We need the first bone of a robot finger, the same for every finger and thumb: ten a robot, 200 a year. Datum is the knuckle pin. The finger hangs along −z, hinges about y and closes towards −x.

The palm's fork has a 6.6 mm gap and holds a fixed 3 mm pin along y. Its cheeks are rounded 6.8 mm about the pin, and its floor lies 8 mm above it. The next bone hinges at z −34. It has a 6 mm wide tongue that runs freely on a 3 mm pin, 14 mm long and knurled at one end, which your part must hold. The tongue rises 5.5 mm above this pin, and the next bone's body starts 7.4 mm below it. The knuckle bends 90°.

Two 0.6 mm tendons pass through to the fingertip, one at x −3.8 to close and one at x 3.8 to open. Each pulls up to 130 N. The closing tendon must gain leverage as the joint bends. Overall thickness should suit an adult hand.

The closing tendon shapes this part. In a closed hole, the turning tongue would drag it across the pin, and it would lose its leverage. So its way is open to the palm side at the tongue, as a 1.6 mm slot. As the joint bends, the tendon lifts out and its lever grows from 3.8 mm.

The body is 15 mm across. At the top a 6 mm tongue fits the palm's fork with 0.3 mm a side and turns on the pin in a 3.3 mm hole. The pin presses on it with 130/(3×6) = 7 MPa, which PA12 bears without a bush. Between pin hole and tendon way 1.35 mm remains.

At the lower end a fork with a 6.6 mm gap takes the next bone. Its holes are printed small and reamed to grip the pin. Laser sintering makes the long 1.6 mm tendon ways in place, and many bones fit in one build.

The part in build123d (millimetres):

```python
"""Finger proximal phalanx."""

import math
from build123d import *

X, Y, Z = Vector(1, 0, 0), Vector(0, 1, 0), Vector(0, 0, 1)
PLAY = 0.3  # between printed pieces that move
METRIC = {2: (0.4, 2.4, 3.8), 3: (0.5, 3.4, 5.5), 4: (0.7, 4.5, 7), 5: (0.8, 5.5, 8.5), 6: (1, 6.6, 10)}
PRESS = 0.02
REAMING = 0.06  # left in a printed pin seat
PHALANGES = (34, 24, 28)
FINGER_D, TONGUE, TENDON_X = 15, 6, 3.8  # one size for all digits
PHALANX_FACE, TENDON_WAY = -7.4, 1.6


def at(origin, z, y=None):
    """A frame with its z, and as nearly as can be its y, along the given ways."""
    z = Vector(z).normalized()
    y = Vector(y) if y is not None else (Y if abs(z.Y) < 0.9 else Z)
    return Plane(origin, x_dir=y.cross(z), z_dir=z).location


def point(frame, *p):
    return (frame * Pos(Vector(*p))).position


def join(*solids):
    add(list(solids), clean=False)


def cut(*solids):
    add(list(solids), mode=Mode.SUBTRACT, clean=False)


def block(x0, x1, y0, y1, z0, z1):
    return Solid.make_box(abs(x1 - x0), abs(y1 - y0), abs(z1 - z0), Plane((min(x0, x1), min(y0, y1), min(z0, z1))))


def rod(a, b, d):
    a, b = Vector(a), Vector(b)
    return Solid.make_cylinder(d / 2, (b - a).length, Plane(a, z_dir=b - a))


def outline(corners):
    """A face through corners (u, v) or (u, v, radius)."""
    spots, arcs = [Vector(c[0], c[1]) for c in corners], []
    for k, (corner, p) in enumerate(zip(corners, spots)):
        radius = corner[2] if len(corner) > 2 else 0
        a, b = (spots[k - 1] - p).normalized(), (spots[(k + 1) % len(spots)] - p).normalized()
        half = math.acos(max(-1, min(1, a.dot(b)))) / 2
        arcs.append([p + a * (radius / math.tan(half)), p + (a + b).normalized() * (radius / math.sin(half) - radius), p + b * (radius / math.tan(half))] if radius else [p])
    edges = []
    for arc, following in zip(arcs, arcs[1:] + arcs[:1]):
        if len(arc) == 3:
            edges.append(Edge.make_three_point_arc(*arc))
        if (following[0] - arc[-1]).length > 1e-6:
            edges.append(Edge.make_line(arc[-1], following[0]))
    return Face(Wire(edges))


def prism(axis, corners, start, end):
    """An outline extruded along an axis; its corners are (y, z), (x, z) or (x, y)."""
    plane, along = {"x": (Plane.YZ, X), "y": (Plane.XZ, Y), "z": (Plane.XY, Z)}[axis]
    return Solid.extrude(Pos(along * start) * (plane * outline(corners)), along * (end - start))


def turned(profile):
    """An outline of (diameter, z) revolved about z."""
    return Solid.revolve(Plane.XZ * outline([(c[0] / 2, *c[1:]) for c in profile]), 360, Axis.Z)


def flipped(corners):
    return [(-c[0], *c[1:]) for c in corners]


def both(corners):
    """Half an outline, continued by its mirror image."""
    return corners + [c for c in flipped(corners)[::-1] if c[0]]


def holes(mouths, along, d, depth, kind="drill", through=True, sink=0, bore=None):
    """Drilled, reamed or tapped holes; sink is a countersink's diameter, bore a counterbore's diameter and depth."""
    mouth = [(sink, 0), (d, (sink - d) / 2)] if sink else [(bore[0], 0), bore, (d, bore[1])] if bore else [(d, 0)]
    core, run_out = (d - METRIC[d][0], 1.6 * METRIC[d][0]) if kind == "tap" else (d, 0)
    floor = [(0, depth)] if through else [*([(core, depth), (core, depth + run_out)] if run_out else []), (0, depth + run_out + 0.18 * core)]
    tool = turned([(0, 0), *mouth, (d, depth), *floor])
    cut(*[at(p, along) * tool for p in mouths])


def pin_seat(a, b, d, through=True):
    """A hole that is printed small, and reamed to grip a pin."""
    along = Vector(b) - Vector(a)
    holes([a], along.normalized(), d - PRESS - REAMING, along.length, "ream", through)


def knuckle_room(frame, side=-1):
    """The fork in which a phalanx swings."""
    r, half = FINGER_D / 2, TONGUE / 2 + PLAY
    cut(frame * prism("y", [(-14, r + 0.5), (r + 4, r + 0.5), (r + 4, -14), (-14, -14)], -half, half))
    pin_seat(point(frame, 0, side * 8.5, 0), point(frame, 0, side * -8.5, 0), 3)


number = 1

long, r = PHALANGES[number - 1], FINGER_D / 2
with BuildPart() as phalanx:
    if number == 3:
        join(turned([(0, PHALANX_FACE), (13, PHALANX_FACE), (14, -12), (13, -16), (12, -16.5), (14, -18), (13, -long, 6), (0, -long)]))
        cut(rod((-r, 0, -13.8), (r, 0, -13.8), 2.6))  # the tendons are drawn tight and knotted here
    else:
        join(turned([(0, PHALANX_FACE), (FINGER_D - 1, PHALANX_FACE), (FINGER_D, -9), (FINGER_D, 8.5 - long), (12, 5 - long), (0, 5 - long)]), rod((0, -7, -long), (0, 7, -long), 13.6))
        knuckle_room(Pos(0, 0, -long))
    join(prism("y", both([(5.5, -9), (5.5, 5.5, 5.4)]), -TONGUE / 2, TONGUE / 2))
    cut(rod((0, -r, 0), (0, r, 0), 3 + PLAY), *[rod((x, 0, 8), (x, 0, -15 if number == 3 else -long), TENDON_WAY) for x in (-TENDON_X, TENDON_X)])  # pin and tendon ways
    cut(block(-r, -TENDON_X, -TENDON_WAY / 2, TENDON_WAY / 2, PHALANX_FACE, r))  # the closing tendon lifts out of this slot as the joint bends

result = phalanx.part
```
